People will touch this robot, so the front of its right thigh needs a cover over the moving knee linkage. Positions are (x forward, z up) from the hip axis.

- Side plates: outer faces 29 mm either side of the leg's middle. M3 threads at (28, −205) and (12, −300) on the outer plate, (24, −59) and (12, −290) on the inner.
- Two 100 mm drums stick out through the outer side, at (0, 0) and (0, −130).
- The knee's crank and link reach x = 58.5; the link leaves below, in front.
- The hip bracket, 70 mm wide, sweeps a 76 mm radius about the hip as the thigh lifts 110°.
- Over it lies the next bracket, up to 114 mm wide, which the raised thigh must clear. Its flat underside is 68 mm above the hip axis and, with the leg pointing straight ahead, ends at x = 50.5.
- Rear cover: its edge is at x = 0 outside. Inside, its top edge is level at z = 8 from the back to x = −40; from there it runs by (−20, −150) to (0, −162), then down. It ends at z = −280.

Sun, knocks and frequent removal. 100 a year.

A mould would not pay at 100 a year, so the cover is printed. ASA stands sunlight and takes paint.

The wall is 2.4 mm, in flat facets with rounded creases. At the height of the crank's axis the front face lies about 68 mm ahead of the hip axis, which leaves 7 mm inside for the link there. The lower front is cut away where the link comes out, and a finger can hook behind that lower edge. While the knee bends from straight to 67°, the link's shank comes forward to x = 54. With a front face that drew in to x = 58.5 at its lower edge, it would close the gap there from 30 mm to 2 mm, and a finger needs 25. So the front face stands out at x = 82 from z = −180 down, which keeps 82 − 2.4 − 54 = 25.6 mm free ahead of the link. The slanted facets beside it move out as far, as they would otherwise leave only 22 mm. This room reaches 116 mm up from the edge, more than a finger's length.

Half-round openings of 107 mm diameter clear the drums by 3.5 mm. Round the hip's drum the edge is thickened to 8 mm, as the thin strip there would crack first. A notch 74 mm wide lets the hip bracket in when the thigh lifts.

Four hollow bosses of 11 mm reach in to the side plates, with 0.15 mm of play for the printed faces. Screw heads sit deep inside them on 2.85 mm floors, so the cover comes off with one key. A 0.6 mm seam separates it from the rear cover.

CAD program (FreeCAD, mm):

```python
"""Thigh cover front right."""

import math
import FreeCAD as App
import Part
from FreeCAD import Vector

KNEE_DRIVE_Z = -130
LEFT, RIGHT = 1, -1
WALL, SEAM, BOSS_D, BOSS_FLOOR = 2.4, 0.6, 11, 3
PRINT_PLAY = 0.15  # left where a printed face meets another piece
THIGH_ROWS = [
    (-345, (82, 20), (60, 37), (-20, 37), (-30, 24)),
    (-245, (82, 22), (57, 41), (-38, 41), (-52, 26)),
    (-180, (82, 23), (57.5, 43.5), (-49, 43.5), (-64, 28)),  # from here down, a finger has 25 ahead of the knee's link
    (-115, (64, 24), (40, 46), (-60, 46), (-76, 30)),
    (-70, (50, 28), (40, 46), (-68, 46), (-84, 30)),
    (-30, (70, 32), (58, 46), (-68, 46), (-84, 30)),
    (66, (70, 32), (58, 46), (-68, 46), (-84, 30)),
]
THIGH_SIDE = [(60, 61, 58), (-48, 61, 48), (-90, -50, 40), (-90, -222, 0), (-50, -246, 4), (-14, -274, 10), (-4, -332, 4), (32, -339, 6), (70, -296, 0), (90, -296, 0), (90, -100, 0), (60, -70, 0),
              (49, -58, 6), (60, -27, 20)]
THIGH_INNER_SEAM = [(-90, 70), (-90, 8), (-40, 8), (-20, -150), (0, -162), (0, -350)]
THIGH_NOTCH_Y, THIGH_NOTCH_Z, THIGH_REAR_END = 37, -74, -280
THIGH_FRONT_SCREWS = {LEFT: [(28, -205), (12, -300)], RIGHT: [(24, -59), (12, -290)]}  # outer and inner face: x, z

LONG_DIAMETER = 100
THIGH_Y = (19, 29)
X, Y, Z = Vector(1, 0, 0), Vector(0, 1, 0), Vector(0, 0, 1)
WAYS = {"x": X, "y": Y}
SKETCH_TURNS = {"x": App.Rotation(Vector(1, 1, 1), 120), "y": App.Rotation(X, 90)}
CLEARANCE = {2: 2.4, 2.5: 2.9, 3: 3.4, 4: 4.5, 5: 5.5, 6: 6.6, 8: 9}
COUNTERBORE = {3: 6.5, 4: 8, 5: 9.5, 6: 11, 8: 14}
FAR = 600


def symmetric(half):
    """The corners of a whole outline from those of its +v half."""
    return [*half, *[(u, -v, *r) for u, v, *r in reversed(half)]]


def outline(corners):
    """A closed wire through (u, v) or (u, v, corner radius)."""
    points, stations = [Vector(*c[:2]) for c in corners], []
    for k, (corner, p) in enumerate(zip(corners, points)):
        radius = corner[2] if len(corner) > 2 else 0
        if not radius:
            stations.append([p])
            continue
        back = (points[k - 1] - p).normalize()
        on = (points[(k + 1) % len(points)] - p).normalize()
        half = back.getAngle(on) / 2
        reach = radius / math.tan(half)
        middle = (back + on).normalize() * (radius / math.sin(half) - radius)
        stations.append([p + back * reach, p + middle, p + on * reach])
    edges = []
    for here, after in zip(stations, stations[1:] + stations[:1]):
        if len(here) == 3:
            edges.append(Part.Arc(*here).toShape())
        if (after[0] - here[-1]).Length > 1e-6:
            edges.append(Part.LineSegment(here[-1], after[0]).toShape())
    return Part.Wire(edges)


def box(u0, u1, v0, v1, radius=0):
    return outline([(u0, v0, radius), (u1, v0, radius), (u1, v1, radius), (u0, v1, radius)])


def pad(wire, axis, start, end):
    """Extrudes an outline along an axis. Its (u, v) are (y, z) or (x, z)."""
    face = Part.Face(wire)
    face.Placement = App.Placement(WAYS[axis] * min(start, end), SKETCH_TURNS[axis])
    return face.extrude(WAYS[axis] * abs(end - start))


def rods(diameter, spots, start, end):
    """Cylinders along y at (x, z)."""
    return [Part.makeCylinder(diameter / 2, abs(end - start), Vector(x, min(start, end), z), Y) for x, z in spots]


def sunk(size, spots, mouth, seat, end):
    """Counterbored holes for cap screws."""
    return rods(COUNTERBORE[size], spots, mouth, seat) + rods(CLEARANCE[size], spots, seat, end)


def inset(corners, distance):
    """An anticlockwise polygon with each side moved inward; corner radii stay."""
    points, moved = [Vector(*c[:2]) for c in corners], []
    for k, p in enumerate(points):
        a = Z.cross(p - points[k - 1]).normalize()
        b = Z.cross(points[(k + 1) % len(points)] - p).normalize()
        q = p + (a + b) * (distance / (1 + a.dot(b)))
        moved.append((q.x, q.y, *corners[k][2:]))
    return moved


def faceted(rows, wall=0, crease=9):
    """A body of facets with rounded creases, or the room inside its wall."""
    wires = []
    for k, (z, *half) in enumerate(rows):
        drop = wall if k == 0 else 0
        corners = inset(symmetric([(x, y, crease - wall) for x, y in half]), wall)
        wires.append(outline(corners).translated(Vector(0, 0, z - drop)))
    return Part.makeLoft(wires, True, True)


def screw_bosses(cover, body, spots, foot, side, play=0):
    """Hollow bosses from a cover's wall in to the frame at foot, for M3 screws."""
    bosses = [body.common(rod) for rod in rods(BOSS_D, spots, foot + side * play, side * FAR)]
    return cover.fuse(bosses).cut(sunk(3, spots, side * FAR, foot + side * BOSS_FLOOR, foot))


def thigh_body(wall=0):
    return faceted(THIGH_ROWS, wall, crease=7)


def thigh_skin():
    skin = thigh_body().cut(thigh_body(WALL))
    ring = rods(LONG_DIAMETER + 28, [(0, 0)], THIGH_NOTCH_Y + 1, FAR)[0]
    skin = skin.fuse(thigh_body(WALL / 2).common(ring))  # stiffens the ring round the hip's drum
    skin = skin.common(pad(outline(THIGH_SIDE), "y", -FAR, FAR))
    skin = skin.cut(pad(box(-THIGH_NOTCH_Y, THIGH_NOTCH_Y, THIGH_NOTCH_Z, 100, 8), "x", 0, FAR))  # the hip bracket swings in here
    return skin.cut(rods(LONG_DIAMETER + 7, [(0, 0), (0, KNEE_DRIVE_Z)], 0, FAR))


def thigh_front_room(shift):
    """All that lies ahead of the seam: straight through the drums outside, stepped inside."""
    outside = pad(box(shift, FAR, -FAR, FAR), "y", 0, FAR)
    inside = pad(outline(inset([*THIGH_INNER_SEAM, (FAR, -350), (FAR, 70)], shift)), "y", -FAR, 0)
    below = pad(box(-FAR, FAR, -FAR, THIGH_REAR_END - shift), "y", -FAR, FAR)
    return outside.fuse([inside, below]).removeSplitter()


def make_thigh_cover_front_left():
    cover = thigh_skin().common(thigh_front_room(SEAM / 2))
    for side in (LEFT, RIGHT):
        cover = screw_bosses(cover, thigh_body(WALL / 2), THIGH_FRONT_SCREWS[side], side * THIGH_Y[1], side, PRINT_PLAY)
    return cover.removeSplitter()


left = make_thigh_cover_front_left()

result = left.mirror(Vector(0, 0, 0), Y)
Part.show(result)
```
